- Holds a lithium pack against the back of a machine's column through years of van travel.
- Datum: x from the middle, y backward, z up from the bench.
- Pack: 131 x 25 x 76 mm (x, y, z), 0.47 kg, centred at x 0, z 76.5, lying against the column's back at y 104. Its lead leaves toward +x at z 99. A foam pad, 100 x 50 x 1 mm, is glued into the box behind it and pressed to 0.7 mm.
- Column: x ±52, M4 thread at x 0, z 121.
- Base plate: top at z 35, back face at y 112, M4 thread at x 0, z 25.
- A circuit board above has its front face at y 112 and its lower edge at z 118. It is notched round x 0, 8 mm to each side, from that edge up to z 127.5.
- Outer cover: inner face at y 132. It comes off, and closes a way out 140 mm wide in the machine's shell.
- Shock: 10 g in any direction.
- A faulty cell must not set the holder alight.
- Depots change packs; 1,500 machines a year.

Fire decides the plastic: PC-ABS of grade V0 at 1.8 mm, which puts itself out once a small flame is gone. A burning cell is hotter and lasts longer than that grade's test flame, so V0 alone doesn't show that the holder won't catch: a cell must be set off in a full box before release. The box is moulded as a shallow tub, open toward the column, which backs the pack.

The walls are 1.8 mm with 0.7 mm of play round the pack at the rim. Outside that gives 136 mm, which passes the 140 mm way out, and the back lies at y 131.5, half a millimetre from the cover. The draft takes the play at the sides down to 0.2 mm at the pack's back; the foam pad fills the 0.7 mm behind it.

Only two places can take a screw, so there is one ear above, on the column, and one below, on the base plate. The lower one stands 8 mm further back, and the floor steps out to meet it.

At 10 g the pack pulls with 46 N, about half on each ear. The lower ear is 14 x 2.5 mm and bends over 11 mm: 23 x 11 / 14.6 = 17 MPa, well within the plastic's strength of about 50 MPa. But a sharp root can treble that, up to the limit, and years of jolts start cracks there. So the corner behind the ear, under the floor, which the pull opens, has a radius of 1 mm: that leaves about one and a half times the 17 MPa, or 26 MPa, half the strength. The corner in front of the ear stays sharp: the pull presses it shut, and the base plate's edge, 0.5 mm below, leaves no room for that radius.

A notch in the rim lets the lead out sideways, so the box goes on with its pack already in it.

The part in FreeCAD (millimetres):

```python
"""Battery box."""

import math
import FreeCAD as App
import Part
from FreeCAD import Vector

WALL = 2.5  # thickness of the ears
DRAFT = 1
CLEAR = {3: 3.4, 4: 4.5, 5: 5.5, 6: 6.6}
BACK = Vector(0, 1, 0)
BASE_BACK = 112
COLUMN_BACK = 104
BATTERY_SIZE, BATTERY_Z, BATTERY_LEAD = (131, 25, 76), 76.5, 99  # six 21700 cells with their protection board
BATTERY_WALL, BATTERY_PLAY = 1.8, 0.7
EAR_HALF, EAR_END, UPPER_EAR, LOWER_EAR = 7, 5.5, (0, 121), (0, 25)  # of the battery box, on the column and on the base plate
EAR_ROOT = 1  # radius behind the lower ear, under the floor, where the pack's pull opens the corner


def outline(corners):
    """A closed wire through corners (x, y) or (x, y, radius)."""
    points, bends, edges = [Vector(c[0], c[1], 0) for c in corners], [], []
    for k, (corner, p) in enumerate(zip(corners, points)):
        a, b = (points[k - 1] - p).normalize(), (points[(k + 1) % len(points)] - p).normalize()
        radius, half = sum(corner[2:]), a.getAngle(b) / 2
        leg = radius / math.tan(half)
        middle = p + (a + b).normalize() * (radius / math.sin(half) - radius) if radius else None
        bends.append((p + a * leg, middle, p + b * leg))
    for (start, middle, end), following in zip(bends, bends[1:] + bends[:1]):
        if middle is not None:
            edges.append(Part.Arc(start, middle, end).toShape())
        edges.append(Part.LineSegment(end, following[0]).toShape())
    return Part.Wire(edges)


def inset(corners, by):
    """The same counterclockwise, convex outline with every side moved inward."""
    points, moved = [Vector(c[0], c[1], 0) for c in corners], []
    for k, (corner, p) in enumerate(zip(corners, points)):
        a, b = (p - points[k - 1]).normalize(), (points[(k + 1) % len(points)] - p).normalize()
        q = p + Vector(-a.y - b.y, a.x + b.x, 0) * (by / (1 + a.dot(b)))
        moved.append((q.x, q.y, *(r - by for r in corner[2:])))
    return moved


def oblong(a0, a1, b0, b1, *radius):
    return [(a0, b0, *radius), (a1, b0, *radius), (a1, b1, *radius), (a0, b1, *radius)]


def across(axis, at):
    """The plane square to an axis: outlines on it read (y, z) or (x, z)."""
    if axis == "X":
        return App.Placement(Vector(at, 0, 0), App.Rotation(Vector(1, 1, 1), 120))
    return App.Placement(Vector(0, at, 0), App.Rotation(Vector(1, 0, 0), 90))


def section(axis, at, corners):
    wire = outline(corners)
    wire.Placement = across(axis, at)
    return wire


def stack(axis, *levels):
    """A ruled loft through levels (place on the axis, outline)."""
    return Part.makeLoft([section(axis, at, corners) for at, corners in levels], True, True)


def rise(length, draft=DRAFT):
    return abs(length) * math.tan(math.radians(draft))


def prism(axis, start, end, corners, draft=0):
    """An outline drawn along an axis; with draft it narrows toward its end."""
    if draft:
        return stack(axis, (start, corners), (end, inset(corners, rise(end - start, draft))))
    return Part.Face(section(axis, start, corners)).extrude(across(axis, end).Base - across(axis, start).Base)


def drill(spot, y, d, depth):
    return Part.makeCylinder(d / 2, depth, Vector(spot[0], y, spot[1]), BACK)


def battery_box_form(w):
    (width, depth, height), more = BATTERY_SIZE, BATTERY_PLAY + BATTERY_WALL - w
    back = COLUMN_BACK + depth + more
    form = prism("Y", COLUMN_BACK - 2 * bool(w), back, oblong(-width / 2 - more, width / 2 + more, BATTERY_Z - height / 2 - more, BATTERY_Z + height / 2 + more, 4 - w), DRAFT)
    return form.makeFillet(1.5 * BATTERY_WALL - w, [e for e in form.Edges if e.CenterOfMass.y > back - 0.01])


def battery_notch():
    return prism("Y", COLUMN_BACK - 1, COLUMN_BACK + 10, oblong(BATTERY_SIZE[0] / 2 - 1, BATTERY_SIZE[0] / 2 + 6, BATTERY_LEAD - 4, BATTERY_LEAD + 4), 3)


BATTERY_FLOOR = BATTERY_Z - BATTERY_SIZE[2] / 2 - BATTERY_PLAY - BATTERY_WALL


def before_lower_ear(front_low, back_low):
    """From the box's rim back to its lower ear, up into its floor."""
    return stack("Y", *((y, oblong(-half, half, low, BATTERY_FLOOR + 1.2)) for y, half, low in ((COLUMN_BACK, EAR_HALF + 0.5, front_low), (BASE_BACK, EAR_HALF, back_low))))


upper_ear = prism("Y", COLUMN_BACK, COLUMN_BACK + WALL, oblong(-EAR_HALF, EAR_HALF, UPPER_EAR[1] - 12, UPPER_EAR[1] + EAR_END, 3), DRAFT)

ear_back, ear_low, root = BASE_BACK + WALL, LOWER_EAR[1] - EAR_END, BATTERY_FLOOR + 0.25  # the root's radius ends just inside the floor, which its draft lifts by 0.2 there
ear_side = [(BASE_BACK - 1, ear_low - 1), (ear_back, ear_low - 1), (ear_back, root, EAR_ROOT), (ear_back + 3, root), (ear_back + 3, BATTERY_FLOOR + 2), (BASE_BACK - 1, BATTERY_FLOOR + 2)]
ear_front = [(EAR_HALF, ear_low, 3), (EAR_HALF, BATTERY_FLOOR + 1.2), (-EAR_HALF, BATTERY_FLOOR + 1.2), (-EAR_HALF, ear_low, 3)]
lower_ear = prism("X", -EAR_HALF - 1, EAR_HALF + 1, ear_side).common(prism("Y", BASE_BACK, ear_back + 2, ear_front, DRAFT))

box = battery_box_form(0).fuse(before_lower_ear(BATTERY_FLOOR - 0.3, BATTERY_FLOOR - 0.5)).removeSplitter()
box = box.fuse(upper_ear).removeSplitter()
box = box.fuse(lower_ear).removeSplitter()
box = box.cut(battery_box_form(BATTERY_WALL)).cut(battery_notch())
box = box.cut(drill(UPPER_EAR, COLUMN_BACK, CLEAR[4], WALL)).cut(drill(LOWER_EAR, BASE_BACK, CLEAR[4], WALL))

result = box.removeSplitter()
Part.show(result)
```
